This is the floor of a 10 kg bench water chiller. In mm: x runs back from the case front, y from the middle (service side negative), z up from the bench. Its underside is at z 9.5, between case sides 197 apart and ahead of a rear panel at x 258.5.

- Case lips underneath, 4.8 holes: x 12, 117, 222, y ±89; lifting load, 300 N at most.
- Feet, M4 screws: x 15, 245, y ±67.
- Front frame, M4 threads: x 10, y ±40.
- Duct walls, M4 threads: x 43.5, 160.5, y −70, 5.
- Pump mounts, M4 threads, x/y: 243/50, 198/24, 198/76.
- Rear panel, 3.6 holes: y ±68, z 22; earth stud, M4: y 0, z 22.

At least 5.5 L/s of cooling air must come up between the duct walls, where a shelf above screens the opening. Coolant leaking behind x 170.5 must drain out. 1,500 a year.

Nearly everything is screwed to this floor from below or behind, so one laser-cut, folded sheet does the job. It is 1.5 mm 5052 aluminium, left bare: leaked coolant doesn't rust it, and the earth stud gets clean metal.

- **Folds.** Upstands 12 mm high stiffen both long sides. The rear one is 21.5 mm high, to reach the screws at z 22. The front edge stays flat, because the front frame stands on it.
- **Nuts.** M4 nuts are clinched in for lips and feet, and M3 nuts in the rear upstand, since nobody can hold a loose nut inside the closed case. Shared evenly, each lip screw takes at most 300 / 6 = 50 N.
- **Plain holes.** Where the neighbour has the thread, the hole is 4.8 mm.
- **Air.** Eleven slots of 55.5 × 5 mm open about 3,000 mm², so 5.5 L/s passes at 1.8 m/s.
- **Water.** Three 8 mm holes drain the rear bay, one of them under the middle of the pump.

The part in FreeCAD (millimetres):

```python
"""Base."""

import math

import FreeCAD as App
import Part
from FreeCAD import Vector

REAR, FAR, UP = Vector(1, 0, 0), Vector(0, 1, 0), Vector(0, 0, 1)
DOWN = -UP
BOTH = (-1, 1)
T = 1.5
BEND_R = 1.5
RELIEF = 4
CASE_PLAY = 0.3
FLANGE = 18
SCREW_IN = 10
M4_HOLE = 4.8
M3_CLINCH, M4_CLINCH = 4.2, 5.4
DEPTH = 260
HALF = 100
BOTTOM = 8
SILL_Z = 31
INNER = HALF - T - CASE_PLAY
BASE_Z = BOTTOM + T
FLOOR = BOTTOM + 2 * T
DRAINS, DRAIN_D = [(184, 12), (243, 12), (213, 50)], 8
REAR_SCREW_Y, REAR_SCREW_Z = 68, 22
CORE_X = 102
DUCT_HALF = 67
SLOT_L = 55.5
SLOT_W = 5
SLOT_PITCH = 7.95
WALL_X = {s: CORE_X + s * (DUCT_HALF + T) for s in BOTH}
PUMP_X = 213
PUMP_Y = 50
PUMP_HOLES = [(30, 0), (-15, 26), (-15, -26)]

REAR_SCREWS = [Vector(DEPTH, REAR_SCREW_Y * s, REAR_SCREW_Z) for s in BOTH]
LIP_SCREWS = [Vector(x, 89 * s, BOTTOM) for s in BOTH for x in (12, 117, 222)]
EARTH_POST = Vector(DEPTH, 0, REAR_SCREW_Z)
FEET = [Vector(x, 67 * s, BASE_Z) for x in (15, DEPTH - 15) for s in BOTH]
FLANGE_X = {s: WALL_X[s] - s * SCREW_IN for s in BOTH}
LOW_TABS = (-70, 5)
FLOOR_SCREWS = [Vector(FLANGE_X[s], y, BASE_Z) for s in BOTH for y in LOW_TABS]
TOE_SCREWS = [Vector(SCREW_IN, 40 * s, BASE_Z) for s in BOTH]
PUMP_MOUNTS = [Vector(PUMP_X + x, PUMP_Y + y, FLOOR) for x, y in PUMP_HOLES]


def flange(sheet, corner, out, up, width, height=FLANGE):
    """Folds a flange between two reliefs; corner is the middle of its outer edge."""
    along = out.cross(up)

    def at(x, y, z):
        return corner + out * x + up * y + along * z

    z = -width / 2 - RELIEF
    outline = Part.makePolygon([at(-RELIEF, 0, z), at(RELIEF, 0, z), at(RELIEF, T, z),
                                at(-RELIEF, T, z), at(-RELIEF, 0, z)])
    relief = Part.Face(outline).extrude(along * (width + 2 * RELIEF))

    z = -width / 2
    r = BEND_R + T
    k = math.sqrt(0.5)
    section = Part.Wire([
        Part.makeLine(at(-RELIEF, 0, z), at(-r, 0, z)),
        Part.Arc(at(-r, 0, z), at(-r + r * k, r - r * k, z), at(0, r, z)).toShape(),
        Part.makeLine(at(0, r, z), at(0, height, z)),
        Part.makeLine(at(0, height, z), at(-T, height, z)),
        Part.makeLine(at(-T, height, z), at(-T, r, z)),
        Part.Arc(at(-T, r, z), at(-r + BEND_R * k, r - BEND_R * k, z), at(-r, T, z)).toShape(),
        Part.makeLine(at(-r, T, z), at(-RELIEF, T, z)),
        Part.makeLine(at(-RELIEF, T, z), at(-RELIEF, 0, z)),
    ])
    strip = Part.Face(section).extrude(along * width)
    return sheet.cut(relief).fuse(strip).removeSplitter()


def slot(x, y):
    """A slot through the floor, long in y."""
    r = SLOT_W / 2
    h = SLOT_L / 2 - r
    a, b = Vector(x + r, y - h, BASE_Z), Vector(x + r, y + h, BASE_Z)
    c, d = Vector(x - r, y + h, BASE_Z), Vector(x - r, y - h, BASE_Z)
    outline = Part.Wire([
        Part.makeLine(a, b),
        Part.Arc(b, Vector(x, y + h + r, BASE_Z), c).toShape(),
        Part.makeLine(c, d),
        Part.Arc(d, Vector(x, y - h - r, BASE_Z), a).toShape(),
    ])
    return Part.Face(outline).extrude(UP * T)


def holes(points, way, d, depth=3 * T):
    """Drills for holes that start at these points and go this way."""
    return [Part.makeCylinder(d / 2, depth, p, way) for p in points]


length = DEPTH - T
base = Part.makeBox(length, 2 * INNER, T, Vector(0, -INNER, BASE_Z))
base = flange(base, Vector(length, 0, BASE_Z), REAR, UP, 2 * (INNER - RELIEF), SILL_Z - BASE_Z)
for s in BOTH:
    base = flange(base, Vector(length / 2, s * INNER, BASE_Z), FAR * s, UP, length - 2 * RELIEF, 12)

# cooling air, under the shelf, which screens it
cuts = [slot(CORE_X + (i - 5) * SLOT_PITCH, 26) for i in range(11)]
cuts += holes(LIP_SCREWS + FEET, UP, M4_CLINCH)
cuts += holes(REAR_SCREWS, -REAR, M3_CLINCH)
cuts += holes(FLOOR_SCREWS + TOE_SCREWS, UP, M4_HOLE)
cuts += holes(PUMP_MOUNTS, DOWN, M4_HOLE)
cuts += holes([EARTH_POST], -REAR, 4)
cuts += holes([Vector(x, y, FLOOR) for x, y in DRAINS], DOWN, DRAIN_D)

result = base.cut(cuts).removeSplitter()
Part.show(result)
```
